Background: a robot's wheel axle passes through the side of its sealed hull, and this piece carries the axle's bearings there. Positions run outboard from the hull wall's outer face.
- The wall and its reinforcement are 4.5 mm thick together, with a 50.3 mm hole and four M6 threads on the diagonals of a 64 mm circle. A gasket 0.45 mm thick when squeezed lies on the outer face.
- Two 6004 bearings (42 mm outside, 12 wide) sit at -23.5 to -11.5 and 12.5 to 24.5, with a sleeve between. Their outer rings need 0.3 mm of end play.
- A 25 × 42 × 7 lip seal goes outboard of them.
- The sprocket ends at -32.5; the wheel hub begins at 35.5.
- Loads: 1,600 N from the chain at -55, 265 N from the wheel at 52.5, and up to 210 N sideways at the tread, 126 mm from the axis.
- It is splashed with water and grit. Make 600 a year.

Bearings and seal share one outside diameter, so one straight 42 H7 bore takes all three and is cut in one clamping, which keeps the bearings in line. A 3 mm lip with a 37 mm opening stops the inner bearing. A circlip groove 48.3 mm from it holds the outer one and leaves the 0.3 mm of play over the 48 mm stack.

I turn it from 6061-T6 and anodise it against the wet. The 50 mm spigot centres it in the wall and puts the inner bearing inside the hull, so the bearings can stand 36 mm apart without pushing the wheel out. The chain then loads the inner one with 1,600 × 73.5 / 36 = 3.3 kN, and the wheel adds up to 1 kN.

An 8 mm flange, 77 mm across, covers the gasket and has four 6.6 mm holes. The 52 mm nose leaves 3.75 mm of wall over the groove and ends 1 mm short of the hub.

CAD program (FreeCAD, mm):

```python
"""Bearing housing. One H7 bore for both bearings and the seal; the outer rings slide in, between lip and circlip. A spigot centres it in the side wall.
Origin: on the axis, at the inner end, 26.5 inboard of the wall's outer face; z points outboard.
The positions below are measured from the robot's middle plane, which lies 152.5 inboard of that face"""

from math import cos, radians, sin
import FreeCAD as App
import Part
from FreeCAD import Vector

clearance = {3: 3.4, 4: 4.5, 5: 5.5, 6: 6.6, 8: 9}  # ISO 273 medium
lead_in = 0.5
hull_w = 305
bearing_od = 42
bearing_w = 12
bearing_span = 36
bearing_x = 129
collar_x = bearing_x + bearing_span + bearing_w
bore_clip_d = 44.5
bore_clip_w = 1.85
end_play = 0.3
housing_in = 126
housing_out = 187
lip_bore = 37
spigot_d = 50
nose_d = 52
housing_d, housing_t, housing_pcd = 77, 8, 64
housing_gasket_gap = 0.45
housing_x = hull_w / 2 + housing_gasket_gap


def ring_of(pcd):
    """Four places on a circle, on its diagonals."""
    return [(pcd / 2 * cos(radians(a)), pcd / 2 * sin(radians(a))) for a in range(45, 360, 90)]


def turned(profile):
    """A solid of revolution about z, from its (radius, z) corners."""
    points = [Vector(r, 0, z) for r, z in profile]
    section = Part.Face(Part.makePolygon(points + points[:1]))
    return section.revolve(Vector(0, 0, 0), Vector(0, 0, 1), 360)


bore_clip_x = collar_x + end_play

bore, c = bearing_od / 2, lead_in
housing = turned([(r, x - housing_in) for r, x in [
    (lip_bore / 2, housing_in), (spigot_d / 2 - c, housing_in), (spigot_d / 2, housing_in + c), (spigot_d / 2, housing_x),
    (housing_d / 2 - c, housing_x), (housing_d / 2, housing_x + c), (housing_d / 2, housing_x + housing_t - c), (housing_d / 2 - c, housing_x + housing_t),
    (nose_d / 2, housing_x + housing_t), (nose_d / 2, housing_out - c), (nose_d / 2 - c, housing_out), (bore + c, housing_out), (bore, housing_out - c),
    (bore, bore_clip_x + bore_clip_w), (bore_clip_d / 2, bore_clip_x + bore_clip_w), (bore_clip_d / 2, bore_clip_x), (bore, bore_clip_x),
    (bore, bearing_x), (lip_bore / 2, bearing_x)]])
for x, y in ring_of(housing_pcd):
    housing = housing.cut(Part.makeCylinder(clearance[6] / 2, housing_out - housing_in, Vector(x, y, 0)))

result = housing
Part.show(result)
```
